This piece closes the underside of a drone's left inner wing. Positions are outboard from the aircraft's centreline and aft from its nose, measured in the wing's own plane, which is pitched 4 degrees nose up. The skin starts at the fuselage flank, about 87 to 115 mm out, and an outer panel begins at 672. Plastic ribs, which slide on a carbon spar, stand at 130, 190, 340, 476 and 612 mm, and stringers run at 762, 800, 842 and 890 aft. The ribs end at a plastic web at 936 aft. A plastic upper skin meets this one along the leading and trailing edges. It runs on over the fuselage, where a plywood rib 26 mm out holds it to the spar. A fitting at the outer end is glued to the spar and does not grow with heat. Through the skin, at 640 out, it presents two 31.75 mm round flanges at 793 and 906 aft, and an 18 x 33 mm socket flange at 857. Air load reaches 0.95 kPa. The skin may warm 35 K above its assembly temperature. Make 100 a year.

Heat decides the outer end. ABS grows about 0.08 mm per metre and kelvin, so the 0.64 m from the rib that holds the upper skin to the outer end gains 1.8 mm against the spar when warmed by 35 K. Glued at both ends, the skin would buckle. I bond it to the ribs, stringers, web and upper skin, which are plastic too and grow with it, and leave it loose on the end fitting. It stops at 669.7 mm, just over 2 mm short of the outer panel.

The three openings follow the same rule. Each has 0.5 mm of clearance all round and another 2 mm each way along the span.

The sheet is ABS, 0.8 mm thick. Between stringers 48 mm apart, 0.95 kPa bows it only about 0.1 mm. Behind the web it has no ribs or stringers, and near the root it runs flat for 125 mm to the trailing edge. There the same load bows it about 1.5 mm, even with both edges held fast and the sheet's stretch counted. A wedge of light foam must be bonded between the two skins, from the web to the trailing edge, before the wing is closed. It must end at the last rib, 612 mm out, to stay clear of the end fitting; from there on the sheet spans only about 60 mm behind the web.

Thermoforming suits a large, shallow, open shell at 100 a year, because the tool is simple. The root edge and the openings are trimmed afterwards.

The model, in CadQuery:

```python
"""Left centre lower skin, drawn in the wing's own plane: x runs outboard from the centreline, y aft from the nose, z up from that plane."""

import math
import cadquery as cq

SKIN = 0.8
RIM = 0.09  # half the bond line between two skins
SEAM = 0.3  # half the gap between sections that come apart
FUSELAGE_ROWS = [(0, 0, 346, 346, 2.1, 2.1), (15, 20, 368, 322, 2.1, 2.1), (60, 42, 399, 294, 2.15, 2.2), (150, 73, 441, 264, 2.2, 2.3),
                 (300, 109, 476, 240, 2.3, 2.5), (450, 128, 489, 231, 2.4, 2.6), (600, 131, 490, 231, 2.5, 2.6), (800, 121, 478, 239, 2.7, 2.6),
                 (1000, 104, 459, 248, 2.85, 2.6), (1200, 86, 438, 254, 2.9, 2.6), (1400, 70, 418, 258, 2.85, 2.6), (1650, 54, 394, 262, 2.6, 2.45),
                 (1900, 43, 371, 267, 2.3, 2.25), (2160, 36, 345, 273, 2, 2)]
CHINE_Z, TAIL_Z = 346, 309
SPLIT_Y = 1345
TAIL_END = 2160
FOIL_EDGE = 0.3  # half the trailing edge inside the skins
WING_Z = 491
INCIDENCE = 4
PANEL_X = 672
WING_FOIL = dict(thick=0.14, camber=0.04)
CENTRE_ROWS = [(20, 552, 1130, 320, 0), (60, 574, 1102, 319, 0), (104, 601, 1074, 317, 0), (160, 634, 1048, 312, 0), (230, 665, 1029, 304, 0),
               (320, 690, 1016, 294, 0), (450, 708, 1005, 283, 0), (PANEL_X, 720, 993, 273, 0)]
CROWN = (574, 1095)  # the fuselage's crown between these stations belongs to the centre wing
SLIP = 2  # the skin ends this far short of the end fitting's outer face, and its openings have this play each way along the span
BOOM_X = 640
BOOM_BOLTS = [(BOOM_X, 793), (BOOM_X, 906)]
POST_FLANGE = 31.75
BOOM_PLUG_AT = (BOOM_X, 857)
POWER_PLUG = dict(wide=30, thick=15)
PLUG_FLANGE_RIM = 1.5


def curve(rows, warp=float):
    """The values of rows at any station, on a natural cubic spline."""
    knots = [warp(row[0]) for row in rows]
    steps = [b - a for a, b in zip(knots, knots[1:])]
    columns, bends = list(zip(*rows))[1:], []
    for values in columns:
        upper, right = [0], [0]
        for i in range(1, len(steps)):
            pivot = 2 * (steps[i - 1] + steps[i]) - steps[i - 1] * upper[-1]
            turn = (values[i + 1] - values[i]) / steps[i] - (values[i] - values[i - 1]) / steps[i - 1]
            upper.append(steps[i] / pivot)
            right.append((6 * turn - steps[i - 1] * right[-1]) / pivot)
        bend = [0] * len(knots)
        for i in range(len(steps) - 1, 0, -1):
            bend[i] = right[i] - upper[i] * bend[i + 1]
        bends.append(bend)

    def at(station):
        i = min(max(sum(knot <= warp(station) for knot in knots) - 1, 0), len(steps) - 1)
        b = (warp(station) - knots[i]) / steps[i]
        a = 1 - b
        return [a * v[i] + b * v[i + 1] + ((a**3 - a) * m[i] + (b**3 - b) * m[i + 1]) * steps[i] ** 2 / 6 for v, m in zip(columns, bends)]
    return at


def spaced(first, last, count):
    """Evenly spaced stations from first to last."""
    return [first + (last - first) * k / count for k in range(count + 1)]


def solve(rising, low, high):
    """Where a rising function passes zero."""
    for _ in range(24):
        middle = (low + high) / 2
        low, high = (low, middle) if rising(middle) > 0 else (middle, high)
    return middle


def normal(surface, u, t):
    return (surface(u + 0.01, t) - surface(u - 0.01, t)).cross(surface(u, t + 1e-4) - surface(u, t - 1e-4)).normalized()


def trace(point, first, last, count):
    """A spline along point(t)."""
    ways = [(point(t + 1e-3) - point(t - 1e-3)) * (500 * (last - first) / count) for t in (first, last)]
    return cq.Edge.makeSpline([point(t) for t in spaced(first, last, count)], ways, parameters=list(range(count + 1)), scale=False)


def closed(*edges):
    """The edges in their order, with straight lines over the gaps between them."""
    loop = []
    for edge, after in zip(edges, edges[1:] + edges[:1]):
        loop.append(edge)
        if (edge.endPoint() - after.startPoint()).Length > 1e-5:
            loop.append(cq.Edge.makeLine(edge.endPoint(), after.startPoint()))
    return cq.Wire.assembleEdges(loop)


X_AXIS, Y_AXIS, Z_AXIS = cq.Vector(1, 0, 0), cq.Vector(0, 1, 0), cq.Vector(0, 0, 1)
FUSELAGE = curve(FUSELAGE_ROWS, math.sqrt)


def chine(y):
    return CHINE_Z + (TAIL_Z - CHINE_Z) * max(y - SPLIT_Y, 0) / (TAIL_END - SPLIT_Y)


def hull_surface(y, turn):
    """A point on the fuselage's outside; turn runs from the left chine over the top."""
    half, top, bottom, full_top, full_bottom = FUSELAGE(y)
    across, up, middle = math.cos(turn), math.sin(turn), chine(y)
    full, high = (full_top, top - middle) if up > 0 else (full_bottom, middle - bottom)
    reach = (abs(across) ** full + abs(up) ** full) ** (-1 / full)
    return cq.Vector(half * across * reach, y, middle + high * up * reach)


def hull_half_width(y, z):
    return hull_surface(y, solve(lambda turn: hull_surface(y, turn).z - z, -math.pi / 2, math.pi / 2)).x


def aerofoil(rows, thick, camber):
    """The surface inside a wing's skins: t runs from the trailing edge below (-1) round the nose to the trailing edge above (1)."""
    plan = curve(rows)

    def surface(x, t):
        lead, trail, height, rise = plan(x)
        s = t * t
        half = 5 * thick * (0.2969 * t + math.copysign(1, t) * s * (-0.126 - 0.3516 * s + 0.2843 * s**2 - 0.1036 * s**3))  # NACA four-digit thickness
        return cq.Vector(x, lead + (trail - lead) * s, rise + height * (half + 4.88 * camber * s * (1 - s) * (1 - 0.38 * s)) + FOIL_EDGE * t * s)
    return surface


def foil(surface, x, t, out=0):
    """The point that lies out beyond the surface, in the same section."""
    if not out:
        return surface(x, t)
    way = normal(surface, x, t)
    way = way - X_AXIS * way.dot(X_AXIS)
    return surface(x, t) + way * (out / way.dot(way))


def foil_z(surface, x, y, side, out=0):
    return foil(surface, x, side * solve(lambda t: foil(surface, x, side * t, out).y - y, 0, 1), out).z


def foil_shell(surface, stations, side, wall=SKIN):
    """The upper (side 1) or lower (-1) skin; it closes round the trailing edge."""
    sections = []
    for x in stations:
        outer = trace(lambda t: foil(surface, x, side * t, wall) + Z_AXIS * (side * RIM * (1 - t) ** 8), 0, 1, 16)
        inner = trace(lambda t: foil(surface, x, side * t) + Z_AXIS * (side * (RIM * (1 - t) ** 8 + (RIM - FOIL_EDGE) * t**20)), 1, 0, 16)
        sections.append(closed(outer, cq.Edge.makeLine(outer.endPoint(), inner.startPoint() + Y_AXIS * (0.5 * wall)), inner))
    return cq.Solid.makeLoft(sections)


CENTRE = aerofoil(CENTRE_ROWS, **WING_FOIL)
CENTRE_STATIONS = tuple(spaced(CENTRE_ROWS[0][0], PANEL_X - SEAM - SLIP, 18))
CENTRE_WING = cq.Location((0, 0, WING_Z), (1, 0, 0), -INCIDENCE)


def wing_root_line():
    """Seen from above: where the lower skin ends beside the fuselage."""
    points = []
    for y in (CROWN[0], 600, 620, 650, 700, 760, 830, 900, 970, 1040, CROWN[1] + 20):
        place = CENTRE_WING * cq.Location((0, y, min(foil_z(CENTRE, 108, y, -1, SKIN), -1)))
        _, low_y, low_z = place.toTuple()[0]
        points.append((hull_half_width(low_y, low_z) + 1.7, y))
    return points


def make_left_centre_lower_skin():
    skin = cq.Workplane(obj=foil_shell(CENTRE, CENTRE_STATIONS[1:], -1))
    fuselage_side = (
        cq.Workplane("XY", origin=(0, 0, -30))
        .spline(wing_root_line())
        .lineTo(0, 1200)
        .lineTo(0, 500)
        .close()
        .extrude(40)
    )
    skin = skin.cut(fuselage_side)

    # For the two posts and the socket; the skin has room to slip along the span.
    sizes = [*[(at, POST_FLANGE, POST_FLANGE) for at in BOOM_BOLTS],
             (BOOM_PLUG_AT, POWER_PLUG["thick"] + 2 * PLUG_FLANGE_RIM, POWER_PLUG["wide"] + 2 * PLUG_FLANGE_RIM)]
    for (x, y), wide, long in sizes:
        opening = (
            cq.Workplane("XY", origin=(x, y, -20))
            .rect(wide + 1 + 2 * SLIP, long + 1)
            .extrude(20)
            .edges("|Z")
            .fillet(wide / 2)
        )
        skin = skin.cut(opening)
    return skin


result = make_left_centre_lower_skin()
```
